- A robot lifts plain boxes by pressing on them from both sides, with one hand at each side. This part is the face that touches the box.
- It sits on a flat outer face of the hand, 93 mm long and 90 mm wide, in PA12.
- Load: a 23 kg box hangs between two of these parts, so each carries 113 N along its face.
- The arms can press with about 190 N for a short time.
- It must not mark cartons or painted crates.
- 200 a year, indoors.

To hold 113 N with a squeeze of 190 N, the face needs a friction of 113 / 190 = 0.6. Bare nylon won't give that; rubber on dry cardboard should, though dusty boxes are still to be tested.

But 0.6 only just stops the slip, and leaves nothing for the jolts of lifting and walking. With the usual factor of 2 the face would need 1.2, which rubber on cardboard can't be counted on to give. So the pad doesn't hold 23 kg safely: at a friction of 0.6 and with that factor, two pads hold 2 x 0.6 x 190 / 2 = 114 N, or 11 kg, and that only for the short time that the arms can press with 190 N. A larger pad wouldn't help, for the grip comes from the squeeze and not from the area.

No cure for this lies within the brief, so the lead engineer must choose. One way is to keep to boxes of 11 kg. Another is arms that press with 2 x 113 / 0.6 = 377 N, twice what they give now, for as long as the box is carried. The third is a ledge on each hand, under the box, that bears its 113 N. Then the box must stand on battens, for a ledge can't get under one that lies flat on the floor; and the ledge must come off for such a box, or it keeps the pad from touching its side. The ledge would be fixed to the hand, beside the pad, so the pad stays the same whichever is chosen. Until then 11 kg is the limit.

The pad is as large as the hand's face allows: 92 x 88 mm, which leaves 0.5 to 1 mm of edge all round so that the rubber doesn't overhang and peel. Over 8,100 mm² the squeeze is only 0.02 MPa, gentle on a carton. The glue behind it sees 0.014 MPa of shear, so nothing else has to hold it.

The rubber is a non-marking grade, without carbon black, for common black sheet rubs off on cartons and paint. It is cut by laser from 2 mm sheet, with 2 mm corner radii, and the soot is washed off the edges. That needs no die, and a new size is only a new file.

The model, in build123d:

```python
"""Jaw pad."""

import math
from build123d import *

ADD = Mode.ADD


def closed(runs):
    """A face from (start, middle, end) arcs and single points, joined by lines."""
    edges = []
    for run, after in zip(runs, runs[1:] + runs[:1]):
        if len(run) == 3:
            edges.append(Edge.make_three_point_arc(*run))
        if (after[0] - run[-1]).length > 1e-6:
            edges.append(Edge.make_line(run[-1], after[0]))
    face = Face(Wire(edges))
    return face if face.normal_at().Z > 0 else -face


def outline(*corners):
    """A polygon through (u, v) corners; (u, v, r) rounds that corner."""
    points, runs = [Vector(*c[:2]) for c in corners], []
    for k, (corner, p) in enumerate(zip(corners, points)):
        if len(corner) < 3 or not corner[2]:
            runs.append((p,))
            continue
        back, on = (points[k - 1] - p).normalized(), (points[(k + 1) % len(points)] - p).normalized()
        half = math.acos(back.dot(on)) / 2
        run = corner[2] / math.tan(half)
        runs.append((p + back * run, p + (back + on).normalized() * corner[2] * (1 / math.sin(half) - 1), p + on * run))
    return closed(runs)


def rect(u0, u1, v0, v1, r=0):
    return outline((u0, v0, r), (u1, v0, r), (u1, v1, r), (u0, v1, r))


def prism(sketch, along, a, b, mode=ADD):
    """Extrudes from a to b along "x" (sketch in y, z), "y" (x, z), "z" (x, y) or a plane's normal."""
    plane = {"x": Plane.YZ.offset(a), "y": Plane.XZ.offset(-b), "z": Plane.XY.offset(a)}[along] if isinstance(along, str) else along.offset(a)
    extrude([plane * face for face in (sketch if isinstance(sketch, list) else [sketch])], b - a, dir=plane.z_dir, mode=mode)


HAND_HALF = 45
PAD = 2  # non-marking rubber sheet, without carbon black

with BuildPart() as pad:
    prism(rect(-46, 46, 1 - HAND_HALF, HAND_HALF - 1, 2), "z", 0, PAD)

result = pad.part
```
